Each wing of a drone ends inboard in this rib, which closes the foam and lines up everything that is glued into the wing. From the leading edge and the flat underside, as aft/up in mm, it meets: two 5 mm spars at 154/2.7 and 154/54.1, swept 12° forward; a 20 mm sleeve at 177/16 and a 13 mm sleeve at 365/13; a locking tongue 24 x 3 at 316/12.5; a plug 18 x 10 at 227/15; and, on the left wing only, a plug 10 x 8 at 257/15, which stays in the fuselage's socket when the wing comes off and so must pass the rib freely. The wing's section is 518.5 mm long and 57 mm deep, falling to 11.5 mm at the rear. A collar glued round the larger sleeve brings in up to 10 N m of twist, which the rib must bear on both sleeves. Two per aircraft make 40 a year.

Everything here passes through one plane, so a flat plate is enough: 3 mm plywood, cut by laser to the wing's section. Plywood glues well to foam, tube and collar.

The twist becomes a pair of forces on the sleeves, 188 mm apart: 10 / 0.188 = 53 N. On the smaller sleeve that is 53 / (13 x 3) = 1.4 MPa. Both holes have 0.2 mm of play for glue.

The spars lie in notches open at the edge, so they can be laid in from above and below. The notches are 5.9 mm wide, because a 5 mm tube swept 12° takes up 5.75 mm across a 3 mm plate.

The opening for the small plug is cut in every rib, 13.2 x 11.2 mm, though only the left wing needs it. One flat piece, turned over, then serves both wings. Four slots take out wood where nothing is seated.

The model, in build123d:

```python
"""Root rib. Closes the wing's root and takes the spars, the sleeves, the tongue and the plugs.

The finished rib lies flat: x runs aft from the leading edge, y up from the wing's flat underside, z through the plate.
"""

from collections import namedtuple
from functools import cache
from build123d import *

PLY = 3  # plywood
FIT = 0.2
Panel = namedtuple("Panel", "root tip lead span hinge")  # chords to the sharp edge, x of the tip's leading edge, span, hinge ahead of the sharp edge
WING = Panel(604, 244, -107, 928, 85)
DECK_SLOPE, DECK_START, NOSE_HEIGHT = 0.135, 0.35, 0.022  # the upper side is flat behind DECK_START
UPPER_NOSE = [(0, NOSE_HEIGHT), (0, 0.055), (0.16, DECK_SLOPE * (1 - 0.16)), (DECK_START, DECK_SLOPE * (1 - DECK_START))]  # Bezier points, in chords
LOWER_NOSE = [(0, NOSE_HEIGHT), (0, 0.006), (0.018, 0), (0.042, 0)]
WING_ROOT, DIHEDRAL = (715, 215, 84), 0.75
SPAR_AT = 0.255
SPAR_D = 5
Joiner = namedtuple("Joiner", "x z d sleeve wing_sleeve reach")  # place, tube, its sleeves in the body and in a wing, y of its end
MAIN_JOINER, REAR_JOINER = Joiner(892, 100, 18, 19, 20, 570), Joiner(1080, 97, 12, 13, 13, 320)
JOINERS = (MAIN_JOINER, REAR_JOINER)
LOCK_X = 1031
TONGUE_W = 24
TONGUE_Z = 95
PLUG_X, PLUG_Z, PLUG = 942, 99, (18, 10)  # six-pole wing plug
TAIL_PLUG_X = 972
TAIL_PLUG = (10, 8)
HINGE_GAP = 1
WING_FRAME = Pos(WING_ROOT) * Rot(DIHEDRAL, 0, 0)


def between(a, b, share):
    return a + (b - a) * share


def chord_at(panel, y):
    return between(panel.root, panel.tip, y / panel.span)


def on_panel(panel, y, along, height=0):
    """The point at span y whose place in the section is given in chords."""
    chord = chord_at(panel, y)
    return Vector(panel.lead * y / panel.span + along * chord, y, height * chord)


def hinge_x(panel, y):
    return on_panel(panel, y, 1).X - panel.hinge


def on_deck(panel, x, y, lift=0):
    """The point of the flat upper side over x, y."""
    return Vector(x, y, DECK_SLOPE * (on_panel(panel, y, 1).X - x) + lift)


def bezier(points, t):
    """Point and direction of a cubic Bezier curve."""
    a, b, c, d = (Vector(*p) for p in points)
    spot = a * (1 - t) ** 3 + b * 3 * t * (1 - t) ** 2 + c * 3 * t * t * (1 - t) + d * t ** 3
    return spot, ((b - a) * (1 - t) ** 2 + (c - b) * 2 * t * (1 - t) + (d - c) * t * t).normalized()


@cache
def crest(along):
    """Height of the curved upper side, in chords."""
    return min((bezier(UPPER_NOSE, k / 2000)[0] for k in range(2001)), key=lambda spot: abs(spot.X - along)).Y


def aerofoil(panel, y):
    """The panel's section ahead of the hinge."""
    upper, lower = ([on_panel(panel, y, *p) for p in nose] for nose in (UPPER_NOSE, LOWER_NOSE))
    top = on_deck(panel, hinge_x(panel, y) - HINGE_GAP / 2, y)
    corners = [upper[-1], top, Vector(top.X, y, 0), lower[-1]]
    return Wire([Edge.make_bezier(*upper), *(Edge.make_line(a, b) for a, b in zip(corners, corners[1:])), Edge.make_bezier(*lower[::-1])])


def in_wing(x, y, z):
    """An aircraft point in the right wing's own frame."""
    return (WING_FRAME.inverse() * Pos(x, y, z)).position


def spar_line(up):
    """Root and tip end of the upper or lower spar's axis."""
    sink = SPAR_D / 2 + FIT
    return [on_panel(WING, y, SPAR_AT, crest(SPAR_AT) * (up > 0)) - Vector(0, 0, up * sink) for y in (0, WING.span)]


def flat_aerofoil(panel, y):
    """The section at y as a face in the sketch plane."""
    return Face(aerofoil(panel, y).moved(Rot(-90, 0, 0) * Pos(0, -y, 0)))


with BuildPart() as rib:
    with BuildSketch():
        add(flat_aerofoil(WING, 0))
        for joiner in JOINERS:
            spot = in_wing(joiner.x, WING_ROOT[1], joiner.z)
            with Locations((spot.X, spot.Z)):
                Circle((joiner.wing_sleeve + FIT) / 2, mode=Mode.SUBTRACT)
        for up in (1, -1):  # the swept spars lie aslant in their notches, and bear on the floors
            spot = between(*spar_line(up), -PLY / 2 / WING.span)
            with Locations((spot.X, spot.Z + up * (SPAR_D / 2 - FIT / 2))):
                RectangleRounded(SPAR_D + 0.9, 2 * SPAR_D, SPAR_D / 2, mode=Mode.SUBTRACT)
        for x, z, (w, h) in ((LOCK_X, TONGUE_Z + PLY / 2, (TONGUE_W, PLY)), (PLUG_X, PLUG_Z, PLUG), (TAIL_PLUG_X, PLUG_Z, [size + 3 for size in TAIL_PLUG])):
            spot = in_wing(x, WING_ROOT[1], z)
            with Locations((spot.X, spot.Z)):
                Rectangle(w + FIT, h + FIT, mode=Mode.SUBTRACT)
        for x, z, length, height in ((92, 24, 102, 30), (226, 37, 50, 14), (282, 22, 28, 24), (428, 12, 86, 9)):
            with Locations((x, z)):
                SlotOverall(length, height, mode=Mode.SUBTRACT)
    extrude(amount=PLY)

result = rib.part
```
